- Wheel rim of a skid-steered outdoor robot with foam-filled tyres.
- Datum: the tyre's middle plane; outboard is positive.
- Hub: a flat seat 62 mm across at +35 mm that faces outboard, with a 30 mm pilot and four M5 threads on a 50 mm circle.
- The drive reaches in from the inboard side as far as that seat, up to 62 mm across.
- Tyre: two beads with a 130 mm bore, 6 mm wide, their outer faces at ±45 mm. They are bonded in place.
- A cover disc of 138 mm lies at +48 mm, on three M3 screws on a 76 mm circle.
- Load at the tyre's 100 mm radius: 100 N down and 80 N sideways; torque 8 N m.
- Wet, -10 to 40 °C.
- 160 a year, for several years.

Turned from solid, a 96 mm wide rim with a deep hollow for the drive would be mostly chips, 160 times a year. I mould it in glass-filled nylon; two slides form the channel for the tyre.

The barrel is 2.5 mm thick at its inboard end. Its bore narrows from 125 to 123.2 mm toward the web, for draft. The web seats on the hub 35 mm outboard of the tyre's middle, so it takes 80 × 100 + 100 × 37 = 11.7 N m of tilt. Spread round the 62 mm seat, that is at most 45 MPa in a 4 mm web, and only in hard turns.

The inboard lip is 138 mm across. The outboard one is 135, so the beads stretch less as the tyre goes on from that side. Three 9 mm bosses with 4 mm holes take inserts for the disc's screws.

CAD program (CadQuery, mm):

```python
"""Rim. z = 0 is its inboard end, 48 mm inboard of the tyre's middle plane, and +z is outboard.
Names that end in _U are distances from the robot's centre plane, 200 mm inboard of the tyre's middle."""

import math
import cadquery as cq

TRACK = 400
RIM_D = 130
RIM_W = 96
RIM_WALL = 2.5
RIM_LIP = 3
DISC_D = 138
DISC_PCD = 76
RIM_U = (TRACK - RIM_W) / 2
WEB_U, WEB_T, RIM_PCD, RIM_PILOT = 235, 4, 50, 30
CLEAR = {3: 3.4, 4: 4.5, 5: 5.5, 6: 6.6, 8: 9, 10: 10.2, 12: 12.3, 16: 16.3, 20: 20.3, 22: 22.3}
LEAD_IN = 0.5


def polar(radius, angle):
    return radius * math.cos(math.radians(angle)), radius * math.sin(math.radians(angle))


def circle_of(pcd, count, start=0):
    return [polar(pcd / 2, start + 360 * k / count) for k in range(count)]


def outline(points):
    """A polygon; a third number at a corner is its radius."""
    corners = [p[:2] for p in points]
    sketch = cq.Sketch().polygon(corners + corners[:1])
    for x, y, radius in [p for p in points if len(p) == 3]:
        sketch = sketch.reset().vertices(cq.selectors.NearestToPointSelector((x, y, 0))).fillet(radius)
    return sketch.reset()


RIM_SCREWS, DISC_SCREWS = circle_of(RIM_PCD, 4, 45), circle_of(DISC_PCD, 3, 90)


def make_rim():
    seat, lip, bore = RIM_D / 2, DISC_D / 2, RIM_D / 2 - RIM_WALL
    web, root, pilot, tip = WEB_U - RIM_U, bore - 0.9, RIM_PILOT / 2 + 0.1, RIM_LIP - 0.2  # the bore narrows to its root and the lips to their tips, for draft
    section = outline([(bore, 0), (lip, 0, 1), (lip, tip), (seat, RIM_LIP), (seat, RIM_W - RIM_LIP), (lip - 1.5, RIM_W - tip), (lip - 1.5, RIM_W), (bore - 0.6, RIM_W),
                       (root, web + WEB_T, 1.5), (pilot, web + WEB_T), (pilot + 0.05, web + LEAD_IN), (pilot + LEAD_IN, web), (root, web, 1.5)])
    rim = cq.Workplane("XZ").placeSketch(section).revolve(360, (0, 0, 0), (0, 1, 0))

    boss_h = RIM_W - web - WEB_T
    for x, y in DISC_SCREWS:  # bosses for the hub disc
        rim = rim.union(cq.Workplane(obj=cq.Solid.makeCone(4.5, 4.3, boss_h, pnt=cq.Vector(x, y, web + WEB_T))))

    disc_holes = cq.Workplane("XY", origin=(0, 0, web + WEB_T)).pushPoints(DISC_SCREWS).circle(4 / 2).extrude(boss_h)
    rim_holes = cq.Workplane("XY").pushPoints(RIM_SCREWS).circle(CLEAR[5] / 2).extrude(RIM_W)
    return rim.cut(disc_holes).cut(rim_holes)


result = make_rim()
```
